Closes the inner end of a pool robot's tubular brush roller and lets it turn on a fixed pin.
- Roller tube: 48.6 mm bore, about 2 mm wall. Two opposite keyways in its end, 8 mm wide and 6 mm deep. At 90° to them, two windows through the wall, 9 mm wide, from 4.7 to 8.5 mm behind the end.
- A rubber sleeve, 58 mm across without its fins, covers the tube and must not creep off this end.
- Pin: acetal, 12 mm across at its root, tapering by 0.5° a side. It reaches 8 mm into the tube. The pin's shoulder, 14.4 mm across, is 2.9 mm from the tube's end.
- 113 rpm, up to 10 N sideways, in sandy water without grease.
- The tube must fill and drain by itself.
- 40,000 a year, fitted by hand without tools.

This piece is a cap and a bearing at once, so I mould it in HDPE, which runs wet on acetal.

A spigot 48.4 mm across enters the tube by 8 mm. Two barbs, 0.8 mm proud of the bore, click into the windows, so it fits by a push. Two keys fill the keyways and make the plug turn with the tube; the rubbing then happens on the pin and its shoulder.

The flange is 60 mm across, 2 mm more than the sleeve, and keeps that from creeping off. At 2.5 mm thick it leaves 0.4 mm to the pin's shoulder.

The bore runs the full 10.5 mm through flange and hub, with the pin's own taper and 0.4 mm of clearance. Four 6 mm holes round it let water in and out. Openings in the flange above the barbs let the mould's steel reach them, so no slides are needed.

The part in build123d (millimetres):

```python
"""Idle plug."""

from math import cos, radians, sin, tan
from build123d import *

WALL = 2.5  # thickness of the flange
DRAFT = 1
SIDES = (-1, 1)  # the two opposite keys, on -y and +y
PLAY = 0.4
CORE_D = 54
PIN_D = 12


def post(x, y, z0, z1, d, draft=DRAFT, mouth=0.0, tip=0.0):
    """A round boss or core, d across at z0, that narrows toward z1. Lead-ins: a bore's mouth at z0, a pin's tip at z1."""
    seat, long = Plane((x, y, z0), x_dir=(1, 0, 0), z_dir=(0, 0, 1 if z1 > z0 else -1)), abs(z1 - z0)
    r = lambda along: d / 2 - along * tan(radians(draft))
    if mouth or tip:
        flank = dict.fromkeys([(r(0) + mouth, 0), (r(mouth), mouth), (r(long - tip), long - tip), (r(long) - tip, long)])
        return seat.location * turned([(0, 0), *flank, (0, long)])
    return Solid.make_cone(r(0), r(long), long, seat) if draft else Solid.make_cylinder(r(0), long, seat)


def block(x, y, z0, z1, long, wide, radius=0.0, draft=DRAFT):
    """A pad, rib or core, long x wide at z0, that narrows toward z1."""
    with BuildPart() as part:
        with BuildSketch(Plane((x, y, z0), x_dir=(1, 0, 0), z_dir=(0, 0, 1 if z1 > z0 else -1))):
            RectangleRounded(long, wide, radius) if radius else Rectangle(long, wide)
        extrude(amount=abs(z1 - z0), taper=draft)
    return part.part.solid()


def turned(points):
    """An outline in radius and z, turned about z."""
    return Solid.revolve(Face(Wire.make_polygon([(r, 0, z) for r, z in points])), 360, Axis.Z)


def polar(r, angle):
    return r * cos(radians(angle)), r * sin(radians(angle))


def circle_of(r, count, first=0):
    return [polar(r, first + 360 * k / count) for k in range(count)]


CORE_BORE, KEY_W, KEY_DEEP, SPIGOT = CORE_D - 5.4, 8, 6, 8
BARB, BARB_W, BARB_AT = 0.8, 8, 5  # the two barbs: how far proud of the bore, width, depth behind the tube's end


def over_barbs(bore, inside, z0, z1):
    """The two places over the barbs, from so far inside the bore to 3 outside it."""
    return (post(0, 0, z0, z1, bore + 6, 0) - post(0, 0, z0, z1, bore - 2 * inside, 0)) & block(0, 0, z0, z1, 2 * bore, BARB_W + 0.6, draft=0)


def tube_plug(bore, flange):
    """A flange on the tube's end, z = 0, and a spigot whose barbs click into the tube's windows.."""
    r = bore / 2 - 0.1
    barbs = turned([(r - 1, -BARB_AT), (bore / 2 + BARB, -BARB_AT), (bore / 2 + BARB, -BARB_AT - 0.6), (r - 0.4, -SPIGOT), (r - 1, -SPIGOT)])
    with BuildPart() as cap:
        add(post(0, 0, 0, WALL, flange, 0))
        add(over_barbs(bore, 0.1, 0, WALL), mode=Mode.SUBTRACT)  # the mould reaches the barbs through these
        add(post(0, 0, 0, -SPIGOT, 2 * r, 0.6, tip=0.4) - post(0, 0, -SPIGOT, 0, bore - 4.4))
        add(barbs & block(0, 0, 0, -SPIGOT, 2 * bore, BARB_W, draft=0))
    return cap.part


def core_plug():
    with BuildPart() as cap:
        add(tube_plug(CORE_BORE, CORE_D + 6))
        add([block(0, s * (CORE_BORE / 2 + 0.2), 0, 0.4 - KEY_DEEP, KEY_W - 0.2, 3, draft=2) for s in SIDES])
        add([post(x, y, 0, WALL, 6, 0) for x, y in circle_of(16, 4, 45)], mode=Mode.SUBTRACT)  # the core floods and drains
    return cap.part


with BuildPart() as cap:
    add(core_plug())
    add(post(0, 0, 0, -SPIGOT, PIN_D + 5.6))
    add(post(0, 0, WALL, -SPIGOT, PIN_D + PLAY, 0.5, mouth=0.5), mode=Mode.SUBTRACT)

result = cap.part
```
